This arm carries the rear right motor of a folding quadcopter. The datum is the fold axis at the underside of the root, with x along the arm and y toward the nose.

The root turns on a vertical 8.4 mm journal, between a jaw below and a disc above that are 7.35 mm apart. Two sprung bumps under the disc press on the root 5.6 mm from the axis. They stand at 97° and -43° from x when the arm is open, and at -22° and -162° when it is folded, and must hold it in both places. The upper shell's edge lies 8.3 mm above the datum, and the arm's neck swings under it.

The motor's axis is at (92.4, -5.2) and its base at height 4.1. It has three M1.6 screws on a 10.6 mm circle, and a 17.2 mm bell that starts 2.8 mm above the base. Three 1.1 mm leads run hidden from motor to journal, and are threaded through with their plug on, which is 5.5 x 4.8 x 1.5 mm. The rotor lifts with 0.92 N. 100,000 a year.

The load is light, 0.92 N × 92.5 mm = 85 N mm at the hinge, so an ABS channel with 1 mm walls will do. It is open below, which lets it leave a plain two-part mould and lets the leads be laid in. Three bosses take the screws of a cover.

The root is a ring 13 mm across and 7.2 mm high, which leaves 0.15 mm in its fork. The bore is 8.6 mm. Four V-grooves, 0.75 mm deep, lie in its upper face where the bumps rest, two for each position.

At the other end is a round cup 19.2 mm across with a 1.2 mm floor for the motor. Its wall rises only 2.3 mm above the floor, so the bell turns 0.5 mm clear of the rim and stays open to the air. A window in the floor, 2.8 x 7.2 mm, passes the leads into the channel. Near the hinge the channel's walls thicken.

The part in FreeCAD (millimetres):

```python
"""Rear right arm."""

import math
import FreeCAD as App
import Part
from FreeCAD import Vector

THIN = 1.0  # arms and battery case
DRAFT = 1.0
CORE_DRAFT = 0.6  # ribs, bosses and bores
SNUG = 0.1  # between mouldings that stay
LEAD_IN = 0.3
PILOT = 1.1
BOSS = 3.2
TIP_ROOM = 0.6  # a pilot hole runs on past its screw
ARM = dict(heading=27, fold=-118.7, motor=(92.4, 5.2), cup=-2.6, disc=0, entry=30, screws=[(31, 6.7), (60, 5.9)],
           rows=[(-2.5, -0.5, 5.9, 0, 10.3, 2.8, 0.8), (6, -0.5, 10.8, 0, 10.3, 2.8, 0.8), (17.5, -0.5, 10.8, 0, 10.3, 2.8, 0.8), (24.5, -0.8, 10.8, -2.2, 10.3, 2.8, 0.8),
                 (79, 1, 9.3, -1.4, 6.7, 2.6, 0.8), (82.5, 0.7, 9.7, -1.3, 6.5, 2.2, 0.8), (85.6, -1, 11.4, -1.2, 6.3, 1.2, 0.8)])
CHEVRON, CHEVRON_HEADINGS = (16.7, 5.2, 8), (-129, 155)  # tip and flanks of the step that rises from the rear arm's neck
RING_D, BORE, RING_H = 13, 8.6, 7.2  # hollow arm root
NECK_CHANNEL = [(-3, 1.9, 4), (3.5, 1.9, 6), (7.5, 1.9, 8.5), (17.5, 1.3, 9), (26, -0.2, 10.2)]  # x, y0, y1 of the channel between the neck's thick walls
CUP_D, CUP_H, CUP_FLOOR, CUP_FLOOR_T = 19.2, 9, 6.7, 1.2
LEG_HEADING = -50  # from the front arm's direction
LEAD_WINDOW, LEAD_GATE = (4.6, 7.4, 3.6), (3.8, 3.2)  # radii and half width in the cup's floor, which pass the motor's plug; width and height in the root
HUB_H = 2.2
HUB_THREAD = 3
CUP_HUB_DROP = 0.8
DISC_R = 6.7
BUMP_ANGLE = 70
GROOVE_DEPTH, GROOVE_RAMP = 0.75, 52  # with the root on its jaw, a sprung bump is pushed back 0.36 in its groove and 0.8 outside
MOTOR_PCD, MOTOR_CLOCK = 10.6, LEG_HEADING + 60  # three M1.6

ORIGIN, UP = Vector(0, 0, 0), Vector(0, 0, 1)
CUP_PLACE = Vector(*ARM["motor"], ARM["cup"])


def slope(degrees):
    return math.tan(math.radians(degrees))


def polar(radius, degrees):
    return radius * math.cos(math.radians(degrees)), radius * math.sin(math.radians(degrees))


def polygon(points):
    return Part.makePolygon(points + points[:1])


def facet(x, y, z, heading, rise, inset=0):
    """A large block in front of a sloping plane."""
    across, up = polar(1, rise)
    front = Part.makeBox(200, 200, 100, Vector(-100, -100, -inset))
    front.Placement = App.Placement(Vector(x, y, z), App.Rotation(UP, Vector(*polar(across, heading), up)))
    return front


def prism(corners, start, end, lean):
    """Corners, extruded from start to end, and narrowing by the draft angle lean."""
    points = [Vector(x, y, 0) for x, y in corners]
    if sum(a.x * b.y - a.y * b.x for a, b in zip(points, points[1:] + points[:1])) < 0:
        points.reverse()
    inset = abs(end - start) * slope(lean)
    root, tip = [], []
    for i, point in enumerate(points):
        a = (point - points[i - 1]).normalize()
        b = (points[(i + 1) % len(points)] - point).normalize()
        inward_a, inward_b = Vector(-a.y, a.x, 0), Vector(-b.y, b.x, 0)
        shift = (inward_a + inward_b) * (inset / (1 + inward_a.dot(inward_b)))
        root.append(point + Vector(0, 0, start))
        tip.append(point + shift + Vector(0, 0, end))
    faces = [Part.Face(polygon(root)), Part.Face(polygon(tip))]
    for i in range(len(points)):
        faces.append(Part.Face(polygon([root[i - 1], root[i], tip[i], tip[i - 1]])))
    return Part.makeSolid(Part.makeShell(faces))


def block(x0, x1, y0, y1, z0, z1):
    return Part.makeBox(x1 - x0, y1 - y0, z1 - z0, Vector(x0, y0, z0))


def peg(u, v, start, end, d, lean=0):
    """A round peg or hole that is d across at its end, and wider by the draft toward its start."""
    length = abs(end - start)
    root, way = Vector(u, v, start), Vector(0, 0, math.copysign(1, end - start))
    if lean:
        return Part.makeCone(d / 2 + length * slope(lean), d / 2, length, root, way)
    return Part.makeCylinder(d / 2, length, root, way)


def arm_section(x, y0, y1, z0, z1, front, rear, inset=0):
    """Across the arm; with an inset, across its channel, which is open below."""
    lean, bevel = (z1 - z0) * slope(1.5), 0.4 * inset
    z0, z1, y0, y1 = z0 - 3 * inset, z1 - inset, y0 + inset, y1 - inset
    front, rear = max(front - bevel, 0.3), max(rear - bevel, 0.3)
    corners = [(y0, z0), (y1, z0), (y1 - lean, z1 - rear), (y1 - lean - 0.8 * rear, z1), (y0 + lean + 0.6 * front, z1), (y0 + lean, z1 - front)]
    return polygon([Vector(x, y, z) for y, z in corners])


def beam(inset=0):
    part = Part.makeLoft([arm_section(*row, inset) for row in ARM["rows"]], True, True)
    behind = block(-50, 60, -50, 50, 0, 30)
    for heading in CHEVRON_HEADINGS:
        behind = behind.cut(facet(*CHEVRON, heading, 45, inset))
    part = part.cut(block(-10, 30, -20, 20, CHEVRON[2] - inset, 20).cut(behind))
    part = part.cut([peg(0, 0, RING_H - inset, 20, 2 * (DISC_R + 0.5 + inset)), block(-10, 4.6 + inset, -20, 20, RING_H - inset, 20)])  # seat of the disc
    return part.removeSplitter().Solids[0]


def underside(x):
    rows = ARM["rows"]
    a, b = next(((a, b) for a, b in zip(rows, rows[1:]) if x <= b[0]), rows[-2:])
    return a[3] + (b[3] - a[3]) * (min(x, b[0]) - a[0]) / (b[0] - a[0])


def motor_screws():
    return [polar(MOTOR_PCD / 2, MOTOR_CLOCK + 120 * k) for k in range(3)]


def cup_recess():
    return peg(0, 0, CUP_H + 1, CUP_FLOOR, CUP_D - 2 * THIN - 0.4, DRAFT)


def neck_walls():
    rows = NECK_CHANNEL
    sides = [[(rows[0][0], far), *((row[0], row[k]) for row in rows), (rows[-1][0], far)] for k, far in ((1, -20), (2, 20))]
    return [prism(corners, 10, -3, CORE_DRAFT) for corners in sides]


def arm_room():
    floor = CUP_FLOOR - CUP_FLOOR_T
    part = beam(THIN).cut([*neck_walls(), peg(0, 0, 12, -4, RING_D - 0.6, CORE_DRAFT), peg(*ARM["motor"], ARM["cup"] + floor, 20, CUP_D - 0.4)])
    cup_room = peg(0, 0, -5, floor, CUP_D - 2 * THIN - 0.2, DRAFT).translated(CUP_PLACE)
    x0, x1, y = 2, RING_D / 2 + 1, LEAD_GATE[0] / 2
    gate = prism([(x0, -y), (x1, -y), (x1, y), (x0, y)], -3, LEAD_GATE[1], DRAFT).rotated(ORIGIN, UP, ARM["entry"])
    return part.fuse(cup_room).fuse(gate).removeSplitter().Solids[0]


def cover_screws():
    x, y = ARM["motor"]
    return [*((u, v, underside(u)) for u, v in ARM["screws"]), (x, y, underside(x) - CUP_HUB_DROP)]


def detent_grooves():
    """Where the disc's two bumps lie on the root, open and folded."""
    root, half = RING_H - GROOVE_DEPTH, 1 / slope(GROOVE_RAMP)
    x0, x1 = BORE / 2 - 0.5, RING_D / 2 + 0.3
    profile = polygon([Vector(x0, 0, root), Vector(x0, half, root + 1), Vector(x0, -half, root + 1)])
    groove = Part.Face(profile).extrude(Vector(x1 - x0, 0, 0))
    return [groove.rotated(ORIGIN, UP, ARM["disc"] - ARM["heading"] - fold + side * BUMP_ANGLE) for fold in (0, ARM["fold"]) for side in (1, -1)]


def make_rear_left_arm():
    floor = CUP_FLOOR - CUP_FLOOR_T
    cup = peg(0, 0, 0, CUP_H, CUP_D - 0.2, DRAFT)
    cup = cup.makeFillet(0.4, [e for e in cup.Edges if e.BoundBox.ZMin > CUP_H - 0.01])

    part = beam().fuse([peg(0, 0, 0, RING_H, RING_D - 0.2, CORE_DRAFT), cup.translated(CUP_PLACE)]).removeSplitter()
    part = part.cut([arm_room(), cup_recess().translated(CUP_PLACE), peg(0, 0, -1, RING_H + 1, BORE, CORE_DRAFT), *detent_grooves()])
    part = part.cut(peg(0, 0, -0.1, LEAD_IN, BORE + SNUG, 45)).removeSplitter()

    for x, y, z in cover_screws():
        in_cup = (x, y) == ARM["motor"]
        boss = peg(x, y, ARM["cup"] + floor + 0.3 if in_cup else 20, z + HUB_H, BOSS, CORE_DRAFT)
        part = part.fuse(boss if in_cup else boss.common(beam(0.5))).removeSplitter()
        part = part.cut(peg(x, y, z, ARM["cup"] + CUP_H if in_cup else z + HUB_H + HUB_THREAD + TIP_ROOM, PILOT))

    holes = [peg(x, y, floor - 0.1, CUP_FLOOR + 1, 1.8) for x, y in motor_screws()]
    window = block(*LEAD_WINDOW[:2], -LEAD_WINDOW[2], LEAD_WINDOW[2], floor - 0.1, CUP_FLOOR + 1)
    upright = [e for e in window.Edges if e.BoundBox.ZLength > 1]
    window = window.makeFillet(0.8, upright).rotated(ORIGIN, UP, MOTOR_CLOCK + 180)
    part = part.cut([hole.translated(CUP_PLACE) for hole in (*holes, window)])
    return part.removeSplitter()


left = make_rear_left_arm()

result = left.mirror(ORIGIN, Vector(0, 1, 0))
Part.show(result)
```
